Design the neck that carries the camera head on a robotic mower. Measure from the ground under the rear axle, nose toward -y. The neck stands on a deck whose centreline rises from 186 mm at y = -359 through 200 at -331 and 213 at -297 to 225 at -260; across, it is crowned to a radius of 650 mm. Screws of 3.5 mm come up through the deck at (±38, -272), and bosses under it take 3.5 × 19 mm screws from above at (±34, -348). The head's flat floor rests at z = 236, held by 2.9 mm screws from above at x = ±22, y = -307 and -268. Cables need a 30 × 22 mm way at (0, -290). A lamp window, 38 × 10 mm with a 41 × 13 mm flange behind it, faces forward at z = 222.5, y = -323. People will lift the 10.6 kg mower by its head, in sun and rain. Yearly need: 60,000.

Lifting by the head puts 104 N through this piece, or 26 N for each of four deck screws if they share it. To spread them, two toes reach forward to y = -358, so the front and rear screws stand 76 mm apart along the mower. The front pair goes in from above, in 7.4 mm wells with 5 mm of plastic under the heads. The rear pair comes from below into long bosses and stays hidden.

It is a hollow ASA moulding with 2.5 mm walls, for the sun and the look. From a flat top at z = 236 hang the rear deck bosses and four short bosses for the head's screws; the cable way passes through it. The underside is open and trimmed to the deck's curve, so the core draws straight out.

The front is scooped back to a flat face for the lamp, away from the toes. The window's opening lies across the pull and needs one slide. The lamp's flange seats behind the wall.

The part in CadQuery (millimetres):

```python
"""Head foot."""

import math
import cadquery as cq

WALL = 2.5
DRAFT = 1.0
BIG, SMALL = 3.5, 2.9  # thread-forming screws, ISO 7049 ST3.5 and ST2.9
LENGTH = {BIG: 13, SMALL: 9.5}
PILOT = {BIG: 2.8, SMALL: 2.3}
CLEAR = {BIG: 4.2, SMALL: 3.6}
BOSS = {BIG: 7.2, SMALL: 6.0}
ROOT = 1.0  # radius at the foot of bosses, and in the corners of small pieces; between walls it is half the wall
SKIN = [(-406, 122), (-404, 140), (-397, 157), (-382, 173), (-360, 186), (-332, 200), (-298, 213), (-260, 225), (-220, 236),
        (-188, 243), (-162, 248), (-136, 252), (-110, 254), (-72, 255), (-20, 254), (40, 249), (85, 242), (122, 234)]  # y, z
CROWN = 650  # radius across the middle band
HEAD_FLOOR = 236
HEAD_SCREW = (34, -268)
HEAD_BASE_SCREW = (22, -307)
NECK = [(43, -331, 2), (48, -314, 4), (49, -259, 2)]
TOES = [(22, -346), (23, -358, 1), (44, -358, 2), (48.5, -342, 2), (44, -320)]
TOE_SLOPE = [(-365, 193), (-320, 218)]  # y, z
TOE_FACET = ((40, -358, 197), (44, -322, 217), (48, -346, 197))
TOE_SCREW, FOOT_SCREW = (34, -348), (38, -272)
HEADLAMP = (38, 10, 222.5, -323)  # width, height, z, y


def tan(degrees):
    return math.tan(math.radians(degrees))


def both(half):
    """A half outline or a list of places, and its mirror image in x."""
    return [*half, *((-p[0], *p[1:]) for p in reversed(half) if p[0])]


def outline(corners, z=0, grow=0):
    """The closed wire through corners (x, y, radius), moved outward by grow."""
    points = [cq.Vector(c[0], c[1], z) for c in corners]
    hand = math.copysign(1, sum(a.cross(b).z for a, b in zip(points, points[1:] + points[:1])))
    stops = []
    for k, p in enumerate(points):
        a, b = (p - points[k - 1]).normalized(), (points[(k + 1) % len(points)] - p).normalized()
        turn = math.atan2(a.cross(b).z, a.dot(b))
        p = p + cq.Vector(a.y + b.y, -a.x - b.x, 0) * (hand * grow / (1 + a.dot(b)))
        if len(corners[k]) > 2 and corners[k][2]:
            r = max(corners[k][2] + grow * hand * math.copysign(1, turn), 0.3)
            leg = r * abs(math.tan(turn / 2))
            stops.append((p - a * leg, p + (b - a).normalized() * (r / math.cos(turn / 2) - r), p + b * leg))
        else:
            stops.append((p,))
    edges = []
    for here, there in zip(stops, stops[1:] + stops[:1]):
        if len(here) > 1:
            edges.append(cq.Edge.makeThreePointArc(*here))
        edges.append(cq.Edge.makeLine(here[-1], there[0]))
    return cq.Wire.assembleEdges(edges)


def drawn(workplane, corners, grow=0):
    """An outline on a workplane, ready to extrude or revolve."""
    wire = outline(corners, 0, grow).moved(cq.Location(workplane.plane))
    return workplane.newObject([wire]).toPending()


def stack(*levels):
    """A ruled solid through levels (corners, z, grow)."""
    return cq.Workplane(obj=cq.Solid.makeLoft([outline(*level) for level in levels], True))


def prism(corners, z0, z1, grow=0, draft=DRAFT):
    """An outline at z0, drawn to z1 with its sides leaning in by draft."""
    return stack((corners, z0, grow), (corners, z1, grow - abs(z1 - z0) * tan(draft)))


def under(line, grow=0):
    """All that lies below a line (y, z) of the side view."""
    profile = [*line, (line[-1][0], -100), (line[0][0], -100)]
    return drawn(cq.Workplane("YZ", origin=(-320, 0, 0)), profile, grow).extrude(640)


def block_of(width, length, radius, y, z0, z1):
    """An upright block on the centre line with round corners."""
    return cq.Workplane("XY", origin=(0, y, z0)).rect(width, length).extrude(z1 - z0).edges("|Z").fillet(radius)


def post(d, z0, z1, xy=(0, 0), draft=0):
    """A round pin or hole of diameter d at z1, widening toward z0 by draft."""
    return (
        cq.Workplane("XZ", origin=(*xy, 0))
        .polyline([(0, z0), (d / 2 + abs(z1 - z0) * tan(draft), z0), (d / 2, z1), (0, z1)])
        .close()
        .revolve(360, (0, 0, 0), (0, 1, 0))
    )


def bore(d, mouth, floor, xy=(0, 0)):
    """A cored hole of diameter d at its mouth, with the least draft that frees the pin."""
    return post(d - 2 * abs(mouth - floor) * tan(0.55), mouth + math.copysign(0.5, mouth - floor), floor, xy, 0.55)


def pilot(size, mouth, floor, xy):
    """The hole that a thread-forming screw bites into."""
    deepest = 3 * LENGTH[size] - 12
    return bore(PILOT[size] + 0.06, mouth, min(max(floor, mouth - deepest), mouth + deepest), xy)


def footed(d, root, tip, xy=(0, 0), draft=0.6, radius=ROOT):
    """A post of diameter d at its tip, which rises with a radius from the flat face at root."""
    r, sunk_to = d / 2 + abs(tip - root) * tan(draft), root - math.copysign(0.5, tip - root)
    profile = [(0, sunk_to), (r + radius + 0.1, sunk_to), (r + radius + 0.1, root), (r, root, radius), (d / 2, tip), (0, tip)]
    return drawn(cq.Workplane("XZ", origin=(*xy, 0)), profile).revolve(360, (0, 0, 0), (0, 1, 0))


def facet(points, depth):
    """All that lies over the plane through three points, lowered by depth."""
    a, b, c = (cq.Vector(*p) for p in points)
    normal = (c - a).cross(b - a).normalized()
    return cq.Workplane(cq.Plane(a - normal * depth, b - a, normal)).rect(400, 400).extrude(60)


def between(line, at):
    """The second value of a line of points where the first is as given."""
    a, b = next((a, b) for a, b in zip(line, line[1:]) if at <= b[0] or b is line[-1])
    return a[1] + (b[1] - a[1]) * (at - a[0]) / (b[0] - a[0])


def blend(rows, steps=2):
    """Rows on the cubic B-spline that the given ones control."""
    out = []
    for k in range(len(rows) - 1):
        b, c = rows[k], rows[k + 1]
        a = rows[k - 1] if k else [2 * p - q for p, q in zip(b, c)]
        d = rows[k + 2] if k + 2 < len(rows) else [2 * q - p for p, q in zip(b, c)]
        for t in (i / steps for i in range(steps)):
            weights = ((1 - t) ** 3, 3 * t**3 - 6 * t * t + 4, -3 * t**3 + 3 * t * t + 3 * t + 1, t**3)
            out.append([sum(w * v for w, v in zip(weights, values)) / 6 for values in zip(a, b, c, d)])
    return [*out, list(rows[-1])]


ROWS = blend(SKIN)


def band_z(x, y):
    return between(ROWS, y) - x * x / (2 * CROWN)


def normals(grid):
    last, wide = len(grid) - 1, len(grid[0]) - 1
    return [[(row[min(j + 1, wide)] - row[max(j - 1, 0)]).cross(grid[min(i + 1, last)][j] - grid[max(i - 1, 0)][j]).normalized()
             for j in range(wide + 1)] for i, row in enumerate(grid)]


def band_grid(half_width):
    xs = [half_width * j / 3 for j in range(-3, 4)]
    return [[cq.Vector(x, y, z - x * x / (2 * CROWN)) for x in xs] for y, z in ROWS]


def deck(depth):
    """The middle band alone as a solid, so far under its surface."""
    band = band_grid(72)
    wires = []
    for k, (top, up) in enumerate(zip(band, normals(band))):
        curve = [p - n * depth for p, n in zip(top, up)]
        if k in (0, len(band) - 1):
            curve = [cq.Vector(p.x, ROWS[k][0] + depth, p.z) for p in curve]
        first, last = curve[0], curve[-1]
        foot = [last, cq.Vector(last.x, last.y, 90 - depth), cq.Vector(first.x, first.y, 90 - depth), first]
        edges = [cq.Edge.makeSpline(curve, parameters=[float(i) for i in range(len(curve))])]
        edges += [cq.Edge.makeLine(a, b) for a, b in zip(foot, foot[1:])]
        wires.append(cq.Wire.assembleEdges(edges))
    return cq.Workplane(obj=cq.Solid.makeLoft(wires))


HEAD_WAY = (30, 22, 6, -290)  # width, length, corner radius, y
TOE_SEAT_Z = math.ceil(band_z(*TOE_SCREW)) + 5


def foot_body(depth):
    """Neck and toes of the head as one solid, so far under their surface."""
    lamp_y = HEADLAMP[3]
    if depth == WALL:  # the inside has round corners
        neck = prism(both([(x, y, WALL + 1.5) for x, y, _ in NECK]), 180, HEAD_FLOOR - WALL, 0.6 - WALL)
        neck = neck.faces(">Z").edges().fillet(ROOT)
    else:
        neck = prism(both(NECK), 180, HEAD_FLOOR - depth, 0.6 - depth)
    corner = facet(TOE_FACET, depth)
    toes = (
        prism(both(TOES), 170, 225, -depth, 2)
        .intersect(under(TOE_SLOPE, -depth))
        .cut(corner)
        .cut(corner.mirror("YZ"))
    )
    block = (
        cq.Workplane("XY", origin=(0, -334.5, 175))
        .rect(40 - 2 * depth, 22 - 2 * depth)
        .extrude(40, taper=3)
        .intersect(under([(-350, 202), (-339, 209), (-315, 209.5)], -depth))
    )
    scoop = stack(
        (both([(39, -345), (39, -331.5), (22, -330)]), 211 - depth, depth),
        (both([(39.3, -345), (39.3, -331.5), (21, lamp_y)]), 216 - depth, depth),
        (both([(39.7, -345), (39.7, -331.5), (21.4, lamp_y + 0.4)]), 240, depth),
    )
    return neck.cut(scoop).union(toes).union(block)


def headlamp_pin(front=-333.5):
    width, height, z, y = HEADLAMP

    def window(grow, back):
        return (
            cq.Workplane("XZ", origin=(0, front, z))
            .rect(width + 2 * grow, height + 2 * grow)
            .extrude(front - back)
            .edges("|Y")
            .fillet(1.5 + grow)
        )

    return window(0, y + 4).union(window(1.4, y + 0.9))


foot = foot_body(0).cut(foot_body(WALL))

# A groove sets off the block between the toes
groove = block_of(46, 20, 1, -345, 190, 220).cut(block_of(40, 20, 1, -348, 190, 220)).cut(under(TOE_SLOPE, -0.9))
foot = foot.cut(groove)

for xy in both([TOE_SCREW]):
    foot = foot.union(post(11, 215, 175, xy, 0.6).intersect(foot_body(1)))
    foot = foot.cut(post(7.4, 220, TOE_SEAT_Z, xy, 1)).cut(post(CLEAR[BIG], 170, 215, xy))
for xy in both([FOOT_SCREW]):
    foot = foot.union(footed(BOSS[BIG], HEAD_FLOOR - WALL, 205, xy))
    foot = foot.cut(pilot(BIG, band_z(*xy) - 1.5, HEAD_FLOOR - 2, xy))
for xy in [(x, y) for x, _ in both([HEAD_BASE_SCREW]) for y in (HEAD_BASE_SCREW[1], HEAD_SCREW[1])]:
    foot = foot.union(footed(BOSS[SMALL], HEAD_FLOOR - WALL, HEAD_FLOOR - 9, xy))
    foot = foot.cut(post(PILOT[SMALL], HEAD_FLOOR - 10, HEAD_FLOOR + 1, xy))

foot = foot.cut(deck(-0.04)).cut(block_of(*HEAD_WAY, 230, 240)).cut(headlamp_pin())

result = foot
```
